This housing protects the video camera of a 30 g indoor quadcopter in falls and lets out 0.8 W of heat. Sizes are in mm from the middle of its tilt axis: x to the right as seen from in front of the lens, y up, z along the line of sight. It turns between ears 17.8 apart, on M1.4 screws with 2.8 of thread. Two 0.8 mm boards go in from behind: one 13.8 x 12, front face at z = 0.9, notched at both sides to x = ±5.8 (3.9 wide, at y = 0), with a 5 wide tab and push button at the top at x = 4.4; the other 13.6 x 12, rear face at z = -2.5, with a 5.5 wide antenna tab at x = -3.95. The lens ring, 11.6 across, looks out at the front from z = 6.7 to 8.5. A snap-in cover closes the back at z = -5.2; a foam pad on it presses the boards forward, and a soldered header joins the two. Tilt must end at level, against a wall at z = -5.2 that reaches up to y = -6.6, and at 30 degrees up, against a bar 9.2 below the axis. Quantity: 100,000 a year.

Everything enters from behind, so the case is a box with an open back: 16.3 x 14.7 x 12.8 mm, in ABS with 1.1 mm walls. The front has only the 11.8 mm lens hole.

Trunnions of 3.1 mm stand out to x = ±8.9. A rib behind each one lengthens the 1.1 mm pilot hole to 2.8 mm, so the whole thread holds. Ledges stop the front board at z = 0.9, and the cover's foam holds the boards there, so they don't rattle. Small ribs centre them: they grip the front board's edges by 0.03 mm, but the rear one's by only 0.01 mm at most, as the draft widens the case toward the back. A board cut 0.1 mm small is loose between the ribs, and only the foam holds it.

Notches in the top pass the antenna tab and the button. The lower rear edge is the stop at level. The side walls run on behind the rim as two heels, whose soles meet the bar at 30 degrees.

Two vents in each side open into the 1.8 mm gap between the boards, where heat would collect. Trunnions, pilots, vents and snap windows all face sideways, so one slide on each side of the mould forms them.

CAD program (CadQuery, mm):

```python
"""Camera case."""

import math
import cadquery as cq

DRAFT = 0.6  # degrees, on deep moulded walls
PLAY = 0.1  # a side, between mouldings
CORNER_R = 0.4  # inside corners of mouldings
DECK_Z = 31.7
PIVOT_Z = 42
TILT_MAX = 30
PIVOT_H = PIVOT_Z - DECK_Z
BAR_T = 1.1
EAR_IN = 8.9
CASE_W, CASE_H, CASE_FRONT, CASE_BACK, CASE_R = 16.3, 14.7, 7.6, -5.2, 0.7
CASE_WALL = 1.1
TRUNNION_D, PIVOT_PILOT_D = 3.1, 1.1
PIVOT_RIB_X, PIVOT_RIB_W, LEDGE_RIB, LEDGE_X = 6.1, 3.1, (1.1, 1), 5.5
CRUSH, CRUSH_W, CRUSH_RAMP = 0.03, 1, 1  # ribs that grip the boards' edges
CRUSH_TOP_X, CRUSH_FLOOR_X, CRUSH_SIDE_Y = 0.4, 3.6, 4.2
SNAP_W = 5
SNAP_Z = (-4, -3)
SIDE_VENT, SIDE_VENT_Y = (2.2, 1.4), 4.2  # they open into the gap between the boards
HEEL_L, HEEL_SOLE = 2.9, 1.5
TAB_X = -3.95
TAB_W = 5.5
BUTTON_X = 4.4
BOARD_T = 0.8
SENSOR_W = 13.8
CAM_BOARD_H = 12
BOARD_PLAY = 0.2
SWITCH_TAB_W = SENSOR_W - 2 * BUTTON_X
SENSOR_Z, VIDEO_Z = 0.1, -2.5
LENS_D = 11.6


def lean(height, draft=DRAFT):
    """What the draft takes over a height."""
    return height * math.tan(math.radians(draft))


def flared(width, depth, start, end):
    """A block that widens with the draft from start to end."""
    growth = 2 * lean(abs(end - start))
    return (
        cq.Workplane(origin=(0, 0, start))
        .rect(width, depth)
        .workplane(offset=end - start)
        .rect(width + growth, depth + growth)
        .loft()
    )


def board_rib(reach, start):
    """A crush rib, along x, for a board's edge that lies at reach. Its ramp leaves the wall behind start, and it runs on to the case's front."""
    crest, wall = reach - CRUSH, reach + CASE_WALL / 2
    side = [
        (wall, start - CRUSH_RAMP),
        (crest + lean(SENSOR_Z - start), start),
        (crest - lean(CASE_FRONT - SENSOR_Z), CASE_FRONT),
        (wall, CASE_FRONT),
    ]
    return cq.Workplane("XZ").polyline(side).close().extrude(CRUSH_W / 2, both=True)


def case_room():
    """The room in the camera case, with the ribs that take the pivot screws, and the ledges and crush ribs for the boards."""
    inside = CASE_FRONT - CASE_WALL
    width, height = CASE_W - 2 * CASE_WALL, CASE_H - 2 * CASE_WALL
    room = (
        cq.Workplane(origin=(0, 0, CASE_BACK))
        .placeSketch(cq.Sketch().rect(width, height).vertices().fillet(CORNER_R))
        .extrude(inside - CASE_BACK, taper=DRAFT)
        .faces(">Z")
        .edges()
        .fillet(CORNER_R / 2)
    )

    start = VIDEO_Z + BOARD_T + BOARD_PLAY
    pivot_rib = flared(2 * CASE_WALL, PIVOT_RIB_W, start, start + inside - VIDEO_Z)
    for x in (-PIVOT_RIB_X - CASE_WALL, PIVOT_RIB_X + CASE_WALL):
        room = room.cut(pivot_rib.translate((x, 0, 0)))

    start = SENSOR_Z + BOARD_T
    ledge = flared(LEDGE_RIB[1], 2 * LEDGE_RIB[0], start, start + inside - SENSOR_Z)
    for x in (-LEDGE_X, LEDGE_X):
        for y in (-height / 2, height / 2):
            room = room.cut(ledge.translate((x, y, 0)))

    rib = board_rib(CAM_BOARD_H / 2, VIDEO_Z)
    for x, angle in ((CRUSH_TOP_X, 90), (CRUSH_FLOOR_X, -90), (-CRUSH_FLOOR_X, -90)):
        room = room.cut(rib.rotate((0, 0, 0), (0, 0, 1), angle).translate((x, 0, 0)))

    rib = board_rib(SENSOR_W / 2, SENSOR_Z + BOARD_PLAY)
    for y in (-CRUSH_SIDE_Y, CRUSH_SIDE_Y):
        for angle in (0, 180):
            room = room.cut(rib.rotate((0, 0, 0), (0, 0, 1), angle).translate((0, y, 0)))
    return room


def case_notches():
    """The notches in the case's top for the tabs of the two boards, which carry antenna and button."""
    depth = 2 * (CASE_WALL + CORNER_R)
    antenna = flared(TAB_W + 2 * BOARD_PLAY, depth, VIDEO_Z + BOARD_T + BOARD_PLAY, CASE_BACK)
    button = flared(SWITCH_TAB_W + 2 * PLAY, depth, SENSOR_Z + BOARD_T, CASE_BACK)
    return antenna.translate((TAB_X, CASE_H / 2, 0)).union(button.translate((BUTTON_X, CASE_H / 2, 0)))


def case_heels():
    """The side walls carried on behind the rim; their soles meet the crossbar at full tilt."""
    tilt, end = math.radians(TILT_MAX), CASE_BACK - HEEL_L
    sole = [((BAR_T - PIVOT_H - z * math.sin(tilt)) / math.cos(tilt), z) for z in (end + HEEL_SOLE, end)]
    side = [
        (CASE_R - CASE_H / 2, CASE_BACK),
        *sole,
        (sole[1][0] + CASE_WALL, end),
        (-SNAP_W / 2 - 4 * PLAY, CASE_BACK),
    ]
    return (
        cq.Workplane("YZ", origin=(CASE_W / 2, 0, 0))
        .polyline(side)
        .close()
        .extrude(-CASE_WALL)
        .mirror("YZ", union=True)
    )


case = (
    cq.Workplane(origin=(0, 0, CASE_BACK))
    .placeSketch(cq.Sketch().rect(CASE_W, CASE_H).vertices().fillet(CASE_R))
    .extrude(CASE_FRONT - CASE_BACK, taper=DRAFT)
    .faces(">Z")
    .edges()
    .fillet(0.35)
)
case = case.union(cq.Workplane("YZ").cylinder(2 * EAR_IN, TRUNNION_D / 2))
case = case.cut(case_room()).cut(case_notches()).union(case_heels())
case = case.cut(cq.Workplane(origin=(0, 0, CASE_FRONT)).circle(LENS_D / 2 + PLAY).extrude(-CASE_WALL))
case = case.cut(cq.Workplane("YZ").cylinder(2 * EAR_IN, PIVOT_PILOT_D / 2))
# windows for the cover's barbs
case = case.cut(
    cq.Workplane(origin=(0, 0, SNAP_Z[0])).box(
        2 * CASE_W, SNAP_W + 4 * PLAY, SNAP_Z[1] - SNAP_Z[0] + PLAY, centered=(True, True, False)
    )
)
# side vents
case = case.cut(
    cq.Workplane("YZ", origin=(0, 0, (VIDEO_Z + BOARD_T + SENSOR_Z) / 2))
    .pushPoints([(-SIDE_VENT_Y, 0), (SIDE_VENT_Y, 0)])
    .slot2D(*SIDE_VENT)
    .extrude(CASE_W, both=True)
)

result = case
```
